**Front ring of a 160 mm dial gauge**
- Clamps the window and gasket to the case. A workshop opens it by hand every two years and uses it again.
- Datum: middle of the dial's face, z towards the reader.
- Window: 158 mm disc, 4 mm thick, front face at z = 13 when closed. All of the 146 mm dial must stay visible.
- Gasket: 161 mm outside, round the window's edge.
- Case rim: 161 mm outside, 0.91 mm wall, edge at z = -2.5. Six ramps 60° apart end in lands at z = -0.5. Each is entered through a notch 17 mm wide, cut in to radius 78.6, 20° before the land.
- If the measuring tube bursts, the window pushes the ring forward with up to 1,600 N.
- Room: 180 mm wide, nothing beyond z = 25.5.
- Outdoors, hosed down, washed with soapy water.
- 10,000 a year.

Opening by hand rules out a crimped ring, so this one carries six bayonet lugs to suit the case's ramps. It is drawn from 0.76 mm 304, which stands up to hosing, and polished.

The front turns inward and then back, so the sheet's edge presses on the window at 150.5 mm diameter. That leaves 2.2 mm clear all round the dial. The front stands at z = 16.

The skirt's bore is 161.5 mm, 0.24 mm clear of the rim on each side, which keeps the ring centred as it turns.

Each lug is lanced 1.2 mm inward over 10°, about 14 mm, so it enters the 17 mm notch with 3 mm to spare. Its tip reaches past the rim's 0.91 mm wall, but its top is only one sheet thick, and 0.71 mm of that bears on the rim. In a burst each lug takes 1,600/6 = 267 N, or 267/(14 x 0.71) = 27 MPa on the rim's edge. The lug's root is worked harder: 267 N at 1.2 mm from the middle of the skirt's sheet bends it with 320 N mm, or 320/(14 x 0.76²/6) = 240 MPa, and soft 304 yields at about 205 MPa. To fold, it would have to yield right through, which takes 205 x 14 x 0.76²/4 = 410 N mm. So the lugs hold, but may stay bent, and a ring that has been through a burst is scrapped. The skirt runs 2 mm past the lugs, so an unbroken band ties them together.

The die that lances the lugs on collapsing jaws is still unproven.

CAD program (OpenSCAD, mm):

```openscad
// Bezel.

$fn = 360;

SHEET = 0.76;
BEZEL_D = 163;
BEZEL_FRONT = 16;
BEZEL_BACK = -5.5;
BEZEL_R = 2.5;
LIP_D = 150.5;
LUGS = 6;
LUG_AT = 36;
LUG_ARC = 10;
DENT_ARC = 8.5;
LUG_Z = -0.5;
LUG_W = 3;
LUG_IN = 1.2;
WINDOW_T = 4;
WINDOW_Z = 9;
eps = 0.001;

LIP_Z = WINDOW_Z + WINDOW_T;

// Points of an arc about (x, y), clockwise from angle a through a quarter turn.
function quarter(x, y, radius, a) =
    [for (i = [0:18]) [x + radius * cos(a - 5 * i), y + radius * sin(a - 5 * i)]];

// Half section (r, z) of the bezel's skin, at a depth into the sheet.
function skin(depth) = concat(
    [[LIP_D / 2 + depth, LIP_Z]],
    quarter(LIP_D / 2 + BEZEL_R, BEZEL_FRONT - BEZEL_R, BEZEL_R - depth, 180),
    quarter(BEZEL_D / 2 - BEZEL_R, BEZEL_FRONT - BEZEL_R, BEZEL_R - depth, 90),
    [[BEZEL_D / 2 - depth, BEZEL_BACK]]
);

function reversed(points) = [for (i = [len(points) - 1:-1:0]) points[i]];

BEZEL_OUT = skin(0);
BEZEL_IN = skin(SHEET);

// Half section (r, z) revolved about z, evenly to both sides of +x if not all round.
module revolved(points, arc = 360) {
    rotate([0, 0, -(arc % 360) / 2])
        rotate_extrude(angle = arc)
            polygon(points);
}

// The wedge by which the skirt's face at r is lanced inward.
// Its slope runs on outward past r, and upward by rise.
module lug(r, arc, rise = 0) {
    past = SHEET / 2;
    slope = LUG_W / LUG_IN;
    revolved([
        [r - LUG_IN - rise / slope, LUG_Z + rise],
        [r + past, LUG_Z - LUG_W - past * slope],
        [r + past, LUG_Z + rise]
    ], arc);
}

module around_lugs() {
    for (i = [0:LUGS - 1])
        rotate([0, 0, LUG_AT + i * 360 / LUGS])
            children();
}

difference() {
    union() {
        revolved(concat(BEZEL_OUT, reversed(BEZEL_IN)));
        around_lugs() lug(BEZEL_D / 2 - SHEET, LUG_ARC);
    }
    around_lugs() lug(BEZEL_D / 2, DENT_ARC, eps);
}
```
